Sheet for a servo motor's stator. Stacked 30 mm long, the sheets carry the winding and the magnetic flux.

- Rotor: eight poles, 78.6 mm over its binding, at least 0.4 mm of running gap; 0.9 T in the gap; up to 3,000 rpm, so 200 Hz.
- Winding: three phases, twelve coils, 48 turns each of 0.8 mm wire, laid by a needle from the bore.
- Aluminium frame, bore 118 H7, shrunk on hot. It must still grip at 120 °C.
- A 4 mm pin in the frame reaches in to 56.7 mm from the axis, in line with a coil's centre, and clocks the stack as it slides in.
- 180,000 sheets a year.

At 200 Hz solid iron would heat badly, so the stack is sixty sheets of 0.5 mm M400-50A. At 180,000 a year they come from a progressive die.

Twelve coils ask for twelve teeth with one coil each. A tooth gathers 20.8 mm of the bore; at 0.9 T and 11 mm width it runs at 0.9 × 20.8 / 11 = 1.7 T. The flux splits at the tooth's root, so the yoke behind the slots needs only about half that width and is 5.3 mm at its thinnest. The slot mouths are 3.5 mm, open enough for the needle and its wire.

The bore of 79.6 mm leaves a 0.5 mm gap. The outside is 118.18 mm: even in the widest bore, 0.145 mm of interference is left, which the frame's growth uses up only at about 125 °C. The notch is 4.04 mm wide, with its floor 0.5 mm beyond the pin's tip, so the pin guides without carrying the stack.

CAD program (CadQuery, mm):

```python
"""Stator lamination."""

from math import atan2, cos, degrees, hypot, pi, radians, sin
import cadquery as cq

DOWEL_D = 4
STATOR_SEAT_D = 118
LAMINATION_T = 0.5
TEETH, STATOR_BORE, STATOR_TIGHT = 12, 79.6, 0.18       # the frame is shrunk on at 150 C, and grips up to 125 C in its widest bore
TOOTH_W, SHOE_R, YOKE_R, SLOT_MOUTH = 11, 41.2, 52, 3.5
NOTCH_W, NOTCH_R = DOWEL_D + 0.04, 56.2     # rides over the frame's pin, clear of its tip, as the stack drops in, and clocks it


def polar(r, angle):
    return r * cos(radians(angle)), r * sin(radians(angle))


def turned_by(point, angle):
    return polar(hypot(*point), degrees(atan2(point[1], point[0])) + angle)


def across(u, off):
    """A point u out along the first tooth, and off short of the middle of the slot after it."""
    return u, (u * sin(pi / TEETH) - off) / cos(pi / TEETH)


def other_side(points):
    """Their images beyond the middle of that slot."""
    return [turned_by((u, -v), 360 / TEETH) for u, v in points[::-1]]


def slot(inset, mouth=None):
    """The winding slot after the first tooth, inset from the iron; with a mouth of that width it is open to the bore."""
    side = [(SHOE_R + inset, TOOTH_W / 2 + inset), (YOKE_R - inset, TOOTH_W / 2 + inset)]
    if mouth:
        side, tip = [across(SHOE_R - 5, mouth / 2), across(SHOE_R + inset, mouth / 2), *side], []
    else:
        tip = [across(SHOE_R + inset, 0)]
    return [*side, across(YOKE_R - inset, 0), *other_side(side), *tip]


lamination = (
    cq.Workplane("XY")
    .circle((STATOR_SEAT_D + STATOR_TIGHT) / 2)
    .circle(STATOR_BORE / 2)
    .extrude(LAMINATION_T)
)

winding_slot = cq.Workplane("XY").polyline(slot(0, SLOT_MOUTH)).close().extrude(LAMINATION_T)
for i in range(TEETH):
    lamination = lamination.cut(winding_slot.rotate((0, 0, 0), (0, 0, 1), i * 360 / TEETH))

notch = (
    cq.Workplane("XY")
    .box(NOTCH_W, NOTCH_W, LAMINATION_T, centered=(False, True, False))
    .translate((NOTCH_R, 0, 0))
)
result = lamination.cut(notch)
```
